This housing takes a camera and an infrared lamp down to 28 m in lakes (0.28 MPa). Datum: the camera barrel's front face and axis; z aft, y up.

- Boards: 30 mm across, screwed (2.2 mm) at x = ±11, z = 34.4; a 2.5 mm notch at y = −14 sets the angle.
- Window: 34.2 mm spigot, 38 mm flange, O-ring 32 x 1.5; its bezel has 2.2 mm screws at (±15, ±15).
- Lamp insert: axis y = 32, 17.4 mm spigot, O-ring 15 x 1.5, 2 mm plate, 1.6 mm screws at (±9.2, 21.6). Its wires go to the boards.
- Rear: flatted 8 mm socket at y = 14.5, face z = 58, O-ring 6.3 x 1, bonded in on the dry side of that ring; flanged 6 mm sensor at y = −1, face z = 54.2, O-ring 6 x 1.
- Below: cord clamps 3.8 mm wide on 2.9 mm pins at y = −26, z = 21 and 50.5, 8 N; a spare pin at z = 30.

The finished pod must just float. 4,000 a year.

Four sealed openings, two dry rooms and pin lugs in one watertight piece: that is a moulding, in polycarbonate for its toughness.

The barrel is 38 mm across with a wall of about 2.8 mm. Round the window's O-ring 1.8 mm are left, where the pressure gives 0.28 x 19 / 1.8 = 3.0 MPa. Its bore narrows toward the rear, and the core pulls out of the mouth. The window's O-ring enters over a lead-in, then sits in a 34.4 mm bore.

A hump on top holds the lamp in its own sealed bore. The pockets beside that bore lie outside the seal and flood. A 2.5 mm hole, drilled at 45°, takes the lamp's wires into the camera's room.

Inside, two posts carry the boards and a rib fits their notch. At the rear, socket and sensor pass flatted holes, which stop them turning, and each seals on an O-ring.

Two fins below, about 4.3 mm apart, take the clamps between them. Their 3 mm pin holes are drilled across.

CAD program (build123d, mm):

```python
"""Pod body."""

import math
from build123d import *

DRAFT = 0.7
PILOT = 1.75
TALL_BOSS = 4.4
SMALL_PILOT = 1.3
POD_R, POD_LENGTH, POD_BORE = 19, 53, 16.15
HUMP_Y, HUMP_TAIL, HUMP_BLEND = 32, (48, 11, 8, 11), 2
HUMP = [(0, HUMP_Y, 11.5, 15), (9, 31.9, 11.3, 14.8), (18, 30.9, 11, 14.5), (27, 27, 10.6, 14.1), (35, 21.6, 10, 13.5), (43, 15.8, 9.2, 12.6)]  # z, the crown's centre and radius, half width at the foot
BEZEL_SCREW = 15
INSERT_SCREWS = [(-9.2, 21.6), (9.2, 21.6)]
FIN_Y, FIN_GAP, FIN_OUT, FIN_HOLES = -26, 2.1, 4.1, (21, 30, 50.5)
POD_PLUG_Y, POD_PLUG_Z, SENSOR_Y = 14.5, 58, -1
WINDOW_GLAND, WINDOW_LEAD_IN = (34.4, 2.3), (0.4, 1.1)  # for a 32 x 1.5 O-ring: diameter and width; rise and run
POD_SOCKET_FLAT = 2.8
POD_SOCKET_STEP = 53.8
POD_CEILING, SENSOR_SEAT, SENSOR_D, SENSOR_FLAT, SENSOR_GLAND = POD_LENGTH - 2.6, POD_LENGTH + 1.2, 6, 2.6, (8.4, 0.8)  # for a 6 x 1 O-ring
POD_BOARD_Z = 33.2
POD_POST_X = 11
POD_KEY = (2, 14)
INSERT_PLATE, LAMP_GLAND, LAMP_BORE, GLAND_Z = 2, 17.6, 15.4, (6, 8.2)  # for a 15 x 1.5 O-ring
WIRE_HOLE, WIRE_HOLE_D = ((0, 24.3, 13.5), (0, -0.7, 0.7)), 2.5
PIN_HOLE = 3
CUT, COMMON = Mode.SUBTRACT, Mode.INTERSECT
FLIP = Rot(180, 0, 0)
ON_BASE = (Align.CENTER, Align.CENTER, Align.MIN)


def slope(degrees):
    return math.tan(math.radians(degrees))


def post(d, z0, z1, draft=0.0, mode=Mode.ADD):
    """A round boss or hole at each active location: d across at z0, narrowing by the draft toward z1."""
    height = abs(z1 - z0)
    with Locations(Pos(0, 0, z0) * (FLIP if z1 < z0 else Pos())):
        if draft:
            Cone(d / 2, d / 2 - height * slope(draft), height, align=ON_BASE, mode=mode)
        else:
            Cylinder(d / 2, height, align=ON_BASE, mode=mode)


def spun(*points, mode=Mode.ADD):
    """Revolves (radius, z) corners about Z. A list in place of a corner is a smooth curve from the corner before it."""
    edges, here = [], Vector(points[0][0], 0, points[0][1])
    for step in (*points[1:], points[0]):
        run = [Vector(r, 0, z) for r, z in (step if isinstance(step, list) else [step])]
        if (run[-1] - here).length > 1e-6:
            edges.append(Edge.make_line(here, run[0]) if len(run) == 1 else Edge.make_three_point_arc(here, *run) if len(run) == 2 else Edge.make_spline([here, *run]))
        here = run[-1]
    add(Solid.revolve(Face(Wire(edges)), 360, Axis.Z), mode=mode)


def outline(points):
    return Wire.make_polygon([Vector(*p) for p in points])


def prism(points, plane, start, end):
    """A polygon on the plane, drawn out from start to end along its normal."""
    return Solid.extrude(plane.offset(start) * Face(outline(points)), plane.z_dir * (end - start))


def wedge(*levels):
    """A drafted block through rectangles (z, x0, x1, y0, y1)."""
    return Solid.make_loft([outline([(x0, y0, z), (x1, y0, z), (x1, y1, z), (x0, y1, z)]) for z, x0, x1, y0, y1 in levels], ruled=True)


def belt(circles, z=0.0, grow=0.0):
    """The outline that runs round circles (x, y, radius), each grown by the same amount."""
    middle = sum((Vector(x, y) for x, y, _ in circles), Vector()) / len(circles)
    ring = sorted(((Vector(x, y, z), r + grow) for x, y, r in circles), key=lambda c: math.atan2(c[0].Y - middle.Y, c[0].X - middle.X))
    pairs = list(zip(ring, ring[1:] + ring[:1]))
    normals = [math.atan2((b - a).Y, (b - a).X) - math.acos((ra - rb) / (b - a).length) for (a, ra), (b, rb) in pairs]
    on = lambda centre, r, angle: centre + Vector(math.cos(angle), math.sin(angle)) * r
    edges = []
    for k, ((a, ra), (b, rb)) in enumerate(pairs):
        before, after = normals[k - 1], normals[k]
        edges.append(Edge.make_three_point_arc(on(a, ra, before), on(a, ra, before + (after - before) % math.tau / 2), on(a, ra, after)))
        edges.append(Edge.make_line(on(a, ra, after), on(b, rb, after)))
    return Wire(edges)


def pad(circles, z0, z1, draft=0.0, grow=0.0):
    """That outline from z0 to z1, narrowing by the draft."""
    if not draft:
        return Solid.extrude(Face(belt(circles, z0, grow)), (0, 0, z1 - z0))
    return Solid.make_loft([belt(circles, z0, grow), belt(circles, z1, grow - abs(z1 - z0) * slope(draft))], ruled=True)


def drafted_flat(d, flat, z0, z1):
    """A moulded bore with a flat toward +X: these sizes at z0, widening toward z1."""
    ease = abs(z1 - z0) * slope(0.55)
    bore = Solid.make_cone(d / 2, d / 2 + ease, abs(z1 - z0), Plane((0, 0, z0), (1, 0, 0), (0, 0, z1 - z0)))
    return bore & wedge((z0, -d, flat, -d, d), (z1, -d, flat + ease, -d, d))


def gland(size, lead_in, mouth, way, mode=CUT):
    """The bore for an O-ring, which goes in that way along Z through a lead-in. Its mate's step pushes it past the lead-in."""
    (d, width), (rise, run) = size, lead_in
    floor = mouth + way * (run + width)
    spun((0, mouth), (d / 2 + rise, mouth), (d / 2, mouth + way * run), (d / 2, floor), (0, floor), mode=mode)


POD_SOCKET = Pos(0, POD_PLUG_Y)


def hump(inset, rows):
    wires = []
    for z, y, r, half in rows:
        r, half, foot = r - inset, half - inset, 6
        lean = math.atan2(half - r, y - foot)
        shoulder = Vector(r * math.cos(lean), y + r * math.sin(lean), z)
        corners = [Vector(-shoulder.X, shoulder.Y, z), Vector(-half, foot, z), Vector(half, foot, z), shoulder]
        wires.append(Wire([Edge.make_three_point_arc(shoulder, (0, y + r, z), corners[0]), *(Edge.make_line(a, b) for a, b in zip(corners, corners[1:]))]))
    return Solid.make_loft(wires)


def insert_plate(play):
    """The lamp insert's plate, that much smaller than its seat."""
    z, y, r, half = HUMP[0]
    with BuildPart() as plate:
        add(hump(1.5 + play, [(z, y, r, half), (INSERT_PLATE, y - 0.05, r - 0.07, half - 0.07)]))
        post(2 * (POD_R + play), 0, INSERT_PLATE, mode=CUT)
    return plate.part


def pod_rooms():
    """The camera's room in the barrel, and in the hump the insert's seat, the lamp's sealed bore and two wet pockets beside it."""
    within, r = hump(2.1, [(0.96 * z, y - (z / 45) ** 2, r, half) for z, y, r, half in HUMP]), LAMP_GLAND / 2
    with BuildPart() as pockets:
        add(within)
        post(2 * POD_R, 0, 42, -DRAFT, CUT)
        with Locations((0, HUMP_Y)):
            post(LAMP_GLAND + 2.8, 0, 42, -0.55, CUT)
        add(wedge((0, -2.5, 2.5, 0, HUMP_Y), (42, -3, 3, 0, HUMP_Y)), mode=CUT)
        with Locations(*INSERT_SCREWS):
            post(3.8, 0, 42, -0.55, CUT)
        add(wedge((0, -20, 20, 0, HUMP_Y - 6), (42, -20, 20, 0, HUMP_Y - 7)), mode=COMMON)
    with BuildPart() as lamp:
        with Locations((0, HUMP_Y)):
            post(LAMP_BORE, GLAND_Z[1], 42, DRAFT)
            add(Pos(0, -HUMP_Y) * within, mode=COMMON)
            spun((0, 0), (r + 0.35, 0), (r + 0.35, INSERT_PLATE), (r + 0.05, INSERT_PLATE + 1), (r - 0.02, GLAND_Z[1]), (0, GLAND_Z[1]))
        add([insert_plate(0), pockets.part])
    with BuildPart() as camera:
        spun((0, 0), (POD_BORE + 0.03, 0), (15.7, 42), [(13.6, 48), (8, POD_CEILING)], (0, POD_CEILING))
        gland(WINDOW_GLAND, WINDOW_LEAD_IN, 0, 1, Mode.ADD)
        with Locations((POD_POST_X, 0), (-POD_POST_X, 0)):
            post(TALL_BOSS, POD_BOARD_Z + 1.2, POD_LENGTH, -1, CUT)
        half, reach = POD_KEY[0] / 2, POD_KEY[1]  # this rib clocks the board as it goes down the bore
        add(wedge((6, 0.3 - half, half - 0.3, -POD_R, -reach - 0.4), (POD_LENGTH, -half - 0.2, half + 0.2, -POD_R, 0.2 - reach)), mode=CUT)
    return [lamp.part, camera.part]


def bezel_screws():
    return GridLocations(2 * BEZEL_SCREW, 2 * BEZEL_SCREW, 2, 2)


def pod_moulding():
    """The pod's body before it is drilled."""
    side_view = Plane((0, 0, 0), (0, 0, 1), (-1, 0, 0))
    with BuildPart() as body:
        spun((0, 0), (POD_R, 0), (18.4, 42), [(15.6, 50), (8, POD_LENGTH)], (0, POD_LENGTH))
        add(hump(0, [*HUMP, HUMP_TAIL]))
        on_barrel = lambda e: all(math.hypot((e @ t).X, (e @ t).Y) < POD_R + 0.02 for t in (0, 0.5, 1))
        fillet([e for e in body.edges().filter_by(GeomType.BSPLINE) if on_barrel(e)], HUMP_BLEND)
        with bezel_screws():
            post(5.8, 0, 11, 1)
        with Locations(POD_SOCKET):
            post(12, POD_PLUG_Z, 38, -DRAFT)
        with Locations((0, SENSOR_Y)):
            post(10.6, SENSOR_SEAT, POD_LENGTH - 1, -2)
        fin = side_view * pad([(FIN_HOLES[0], FIN_Y, 4.2), (FIN_HOLES[-1], FIN_Y, 4.2), (FIN_HOLES[0] - 0.6, -14, 4.2), (FIN_HOLES[-1] - 5.5, -12, 4.2)], -10, 10)
        for side in (1, -1):
            add(fin & prism([(side * (FIN_GAP - 0.15), -8), (side * (FIN_OUT + 0.15), -8), (side * (FIN_OUT - 0.1), -32), (side * (FIN_GAP + 0.1), -32)], Plane.XY, 0, 60))
        add(pod_rooms(), mode=CUT)
        with bezel_screws():
            post(PILOT + 0.1, 0, 7.5, 1, CUT)
        with Locations(*INSERT_SCREWS):
            post(SMALL_PILOT + 0.08, INSERT_PLATE, 8.2, 1, CUT)
        with Locations((POD_POST_X, 0), (-POD_POST_X, 0)):
            post(PILOT + 0.15, POD_BOARD_Z, POD_BOARD_Z + 10, 1, CUT)
        with Locations(POD_SOCKET):  # M8 panel socket: an O-ring seals in the round bore, and the flat takes the torque of the plug's nut
            add(drafted_flat(7.76, POD_SOCKET_FLAT + 0.01, 43, POD_SOCKET_STEP - 0.2), mode=CUT)
            spun((0, POD_PLUG_Z), (4.45, POD_PLUG_Z), (4.02, POD_PLUG_Z - 1.2), (3.99, POD_SOCKET_STEP - 0.2), (0, POD_SOCKET_STEP - 0.2), mode=CUT)
        with Locations((0, SENSOR_Y)):  # the sensor's flange closes on an O-ring
            add(drafted_flat(SENSOR_D + 0.1, SENSOR_FLAT + 0.04, POD_CEILING - 1, SENSOR_SEAT - SENSOR_GLAND[1] - 0.6), mode=CUT)
            post(SENSOR_D + 0.2, SENSOR_SEAT, SENSOR_SEAT - SENSOR_GLAND[1] - 0.6, mode=CUT)
            post(SENSOR_GLAND[0], SENSOR_SEAT, SENSOR_SEAT - SENSOR_GLAND[1], mode=CUT)
    return body.part


with BuildPart() as body:
    add(pod_moulding())
    with Locations(*(Plane.YZ * Pos(FIN_Y, z) for z in FIN_HOLES)):
        post(PIN_HOLE, -6, 6, mode=CUT)
    with Locations(Plane(WIRE_HOLE[0], z_dir=WIRE_HOLE[1])):
        post(WIRE_HOLE_D, -3, 14, mode=CUT)

result = body.part
```
